Needed: a guard for the outlet side of the condenser fan in a refrigerator's machine space, where cables run and service staff reach in.

- The fan's frame is 120 x 120 mm, with M4 screw holes on a 105 mm square. Its bore is 115.6 mm and its hub 54 mm.
- The rotor ends 4.8 mm below the frame's face.
- A 12 mm finger must not pass. A fingertip pressing with 5 N must not push the guard onto the rotor.
- It should hinder the air as little as it can, and not stand out past the frame.
- No edge may cut a cable or a hand.
- Warm, dry air; out of sight.
- One a cabinet, 1,500 a year.

A flat plate of 1 mm galvanised steel is enough, laser-cut to the fan's 120 x 120 mm with 6 mm corners. It needs no bend and no tool, and the fan's own corner holes hold it through four 4.8 mm holes.

Eleven slots, 7 mm wide, stop a finger. They lie at 10 mm pitch, which leaves bars of 3 mm, and their lengths follow the round bore. Together they open about 7,160 mm², or 68% of the fan's bore.

The longest bars are about 115 mm. With 5 N in the middle, one bar held at both ends bends 5 x 115³ / (192 x 206,000 x 0.25) = 0.8 mm, well short of the 4.8 mm to the rotor, at 144 MPa.

Laser-cut edges are sharp, so the plate is tumbled to round them.

CAD program (FreeCAD, mm):

```python
"""Fan guard."""

from math import sqrt
import FreeCAD as App
import Part
from FreeCAD import Vector

SHEET = 1
CLEAR = 4.8
FAN = 120
FAN_PITCH = 105
FAN_BORE = 115.6
SIDES = (-1, 1)


def grid(dx, dy):
    return [(i * dx / 2, j * dy / 2) for i in SIDES for j in SIDES]


def flat(size, t, radius):
    dx, dy = size
    plate = Part.makeBox(dx, dy, t, Vector(-dx / 2, -dy / 2, 0))
    corners = [e for e in plate.Edges if e.BoundBox.ZLength > t / 2]
    return plate.makeFillet(radius, corners)


def slot(length, width, y, t):
    r = width / 2
    x = length / 2 - r
    outline = [
        Part.LineSegment(Vector(-x, y - r, 0), Vector(x, y - r, 0)),
        Part.Arc(Vector(x, y - r, 0), Vector(x + r, y, 0), Vector(x, y + r, 0)),
        Part.LineSegment(Vector(x, y + r, 0), Vector(-x, y + r, 0)),
        Part.Arc(Vector(-x, y + r, 0), Vector(-x - r, y, 0), Vector(-x, y - r, 0)),
    ]
    wire = Part.Wire([g.toShape() for g in outline])
    return Part.Face(wire).extrude(Vector(0, 0, t))


def grille():
    """Slots too narrow for a finger, and the fan's screw holes."""
    holes = []
    for y in range(-50, 51, 10):
        holes.append(slot(round(sqrt(FAN_BORE ** 2 - 4 * y * y)), 7, y, SHEET))
    for x, y in grid(FAN_PITCH, FAN_PITCH):
        holes.append(Part.makeCylinder(CLEAR / 2, SHEET, Vector(x, y, 0)))
    return holes


result = flat((FAN, FAN), SHEET, 6).cut(grille())
Part.show(result)
```
